- Holds a round felt filter over a small fan's inlet. The user lifts it out by hand to clean the felt.
- Datum: the plane that carries the felt, z upward.
- Felt: 40 in diameter, 1 thick; press it by about 0.2 at the edge.
- Seat round it: bore 40.4, top at z 4.3. Two windows, opposite each other, go through its wall: 6 wide, z 1.3 to 2.8.
- A cover with ribs lies above, at z 11.4.
- Air flow about 1.2 l/s downward through the felt; block as little of it as possible.
- Removal by two fingers, without tools, at roughly 10 to 15 N; many times over the product's life.
- Dusty air. 200,000 a year.

Repeated snapping without tools suggests polypropylene, which bends often without cracking. The part is a ring, 39.9 in diameter and 3 high, with a wall of about 1.2. It sits 0.8 above the felt's support, which gives the 0.2 squeeze.

Two beads, 4 wide, reach 0.5 past the seat's bore into the windows. Their lower faces are ramped for pushing in. Their upper faces slope at 45° and meet the windows' top edges, so they hold the ring down without play and still let go when pulled; I expect about 12 N, to be tested.

A bar across the ring is the handle. It runs at right angles to the line between the beads, so the ring can still flex inward where they are. The bar stands 4 above the ring, enough for two fingertips, and ends 3.6 below the cover's ribs. At 1.4 wide it covers about 4% of the felt.

The model, in build123d:

```python
"""Filter ring. z = 0 is its underside, 0.8 above the plane that carries the felt. Two beads snap into the seat's windows; the ring bends between them, and comes out by its cross bar with about 12 N."""

from build123d import *

DRAFT = 1
WALL = 1.4
THIN = 1.2
GAP = 0.2
LEAD = 0.3
FILTER_D = 40
FILTER_SEAT_D = FILTER_D + 2 * GAP
FILTER_RING_H = 3
FILTER_RING_PLAY = 0.25
FILTER_BEAD = 0.5
FILTER_BEAD_W = 4


def patch(x0, x1, y0, y1, r=0):
    with BuildSketch() as sketch:
        with Locations(((x0 + x1) / 2, (y0 + y1) / 2)):
            RectangleRounded(abs(x1 - x0), abs(y1 - y0), r) if r else Rectangle(abs(x1 - x0), abs(y1 - y0))
    return sketch.sketch


def prism(sketch, z0, z1, draft=DRAFT, mode=Mode.ADD):
    """Extrudes the sketch from z0 to z1, narrowing on the way by the draft."""
    with BuildPart() as solid:
        for face in sketch.faces():
            extrude(face if face.normal_at().Z > 0 else -face, amount=abs(z1 - z0), taper=draft)
        if z1 < z0:
            mirror(about=Plane.XY, mode=Mode.REPLACE)
    add(solid.part.moved(Pos(0, 0, z0)), mode=mode)


def turned(profile, at=(0, 0), mode=Mode.ADD):
    """Revolves a profile of (r, z) about an upright axis; a third number rounds that corner."""
    with BuildPart() as solid:
        with BuildSketch(Plane.XZ) as section:
            Polygon(*[p[:2] for p in profile], align=None)
            for r, z, radius in [p for p in profile if len(p) == 3]:
                fillet(section.vertices().sort_by_distance((r, z, 0))[0], radius)
        revolve(axis=Axis.Z)
    add(solid.part.moved(Pos(*at)), mode=mode)


r, tip, middle = FILTER_SEAT_D / 2 - FILTER_RING_PLAY, FILTER_SEAT_D / 2 + FILTER_BEAD, FILTER_RING_H / 2
with BuildPart() as bead:
    turned([(r - 0.5, LEAD), (r, LEAD), (tip, middle - 0.2), (tip, middle), (r, middle + 0.75), (r - 0.5, middle + 0.75)])
    prism(patch(0, tip + 1, -FILTER_BEAD_W / 2, FILTER_BEAD_W / 2), 0, FILTER_RING_H, 0, Mode.INTERSECT)
with BuildPart() as ring:
    turned([(r - THIN, 0), (r - LEAD, 0), (r, LEAD), (r, FILTER_RING_H), (r - THIN + 0.1, FILTER_RING_H)])
    prism(patch(-WALL / 2, WALL / 2, 0.6 - r, r - 0.6), 0, FILTER_RING_H + 4)
    with PolarLocations(0, 2):
        add(bead.part)

result = ring.part
```
